A floor-cleaning robot parks over a dock and takes its charging current through two contact faces under its nose. Design one of these faces.

- A sprung dock pin presses on it from below. It may land up to 8 mm sideways and 6 mm lengthwise from the middle, and wipes across it at each docking.
- 19 V, 0.6 A.
- It lies against the underside of a plastic floor 2.5 mm thick. Two slots go through that floor, left and right of the middle. Each runs from 10.0 to 11.7 mm out and is 5.4 mm long.
- A thin lead must be joined to it above the floor.
- It may stand no more than 0.5 mm below the floor, so that sills don't catch it.
- Damp floors, dust and grit.
- 200,000 a year.

The face has to be flat, thin and conductive, and hold itself in two slots. At 200,000 a year that is a stamping: DC01 steel strip 0.4 mm thick, nickel plated against damp and wear. At 0.6 A the resistance of steel doesn't matter.

The plate is 21 by 18 mm, which covers the pin's landing error with 2.5 to 3 mm to spare. Its corners are rounded to 1.5 mm. At 0.4 mm it stays inside the 0.5 mm allowed below the floor.

Two tabs, 5 mm wide, are bent up with a 0.4 mm inside radius and pass through the slots with 0.2 mm at each side. Above the floor they are folded inward over 3 mm. The slot's inner edge is at 10.0 mm and the fold ends at 8.5 mm, so 1.5 mm of tab bears on the plastic. No screw or glue is needed, and a folded tab is the place for the lead. The folding is done after the pad is in the floor.

CAD program (FreeCAD, mm):

```python
"""Charging pad. Its face is z = 0. Two tabs go up through the floor, and are folded inward there."""

from math import sqrt

import FreeCAD as App
import Part
from FreeCAD import Vector

WALL = 2.5
CHARGE_PAD = (21, 18)
STRIP_T = 0.4
TAB_W, TAB_FOLD = 5, 3


def poly(*corners):
    """A polygon with square corners; a corner's third number is its radius."""
    points = [Vector(c[0], c[1], 0) for c in corners]
    ends, arcs = [], []
    for i, corner in enumerate(corners):
        p = points[i]
        if len(corner) > 2:
            r = corner[2]
            u = (points[i - 1] - p).normalize()
            v = (points[(i + 1) % len(points)] - p).normalize()
            start, end = p + u * r, p + v * r
            middle = p + (u + v) * (r * (1 - 1 / sqrt(2)))
            arcs.append(Part.Arc(start, middle, end).toShape())
            ends.append((start, end))
        else:
            arcs.append(None)
            ends.append((p, p))
    edges = []
    for i, arc in enumerate(arcs):
        if arc:
            edges.append(arc)
        edges.append(Part.LineSegment(ends[i][1], ends[(i + 1) % len(ends)][0]).toShape())
    return Part.Face(Part.Wire(edges))


folded = True

half, t, r = CHARGE_PAD[0] / 2, STRIP_T, 0.4
floor = t + WALL
x = half + 0.4
y = CHARGE_PAD[1] / 2
plate = poly((-half, -y, 1.5), (half, -y, 1.5), (half, y, 1.5), (-half, y, 1.5)).extrude(Vector(0, 0, t))
if folded:
    tab = poly((half - 1, 0), (x + t + 0.2, 0, r + t), (x + t + 0.2, floor + t, r + t), (x + 0.6 - TAB_FOLD, floor + t), (x + 0.6 - TAB_FOLD, floor), (x + 0.2, floor, r), (x + 0.2, t, r), (half - 1, t))
else:
    tab = poly((half - 1, 0), (x + t + 0.2, 0, r + t), (x + t + 0.2, floor + TAB_FOLD - 0.25), (x + 0.2, floor + TAB_FOLD - 0.25), (x + 0.2, t, r), (half - 1, t))
# The tab's profile stands in the XZ plane
tab.Placement = App.Placement(Vector(0, TAB_W / 2, 0), App.Rotation(Vector(1, 0, 0), 90))
tab = tab.extrude(Vector(0, -TAB_W, 0))
plate = plate.multiFuse([tab, tab.rotated(Vector(0, 0, 0), Vector(0, 0, 1), 180)]).removeSplitter()

result = plate
Part.show(result)
```
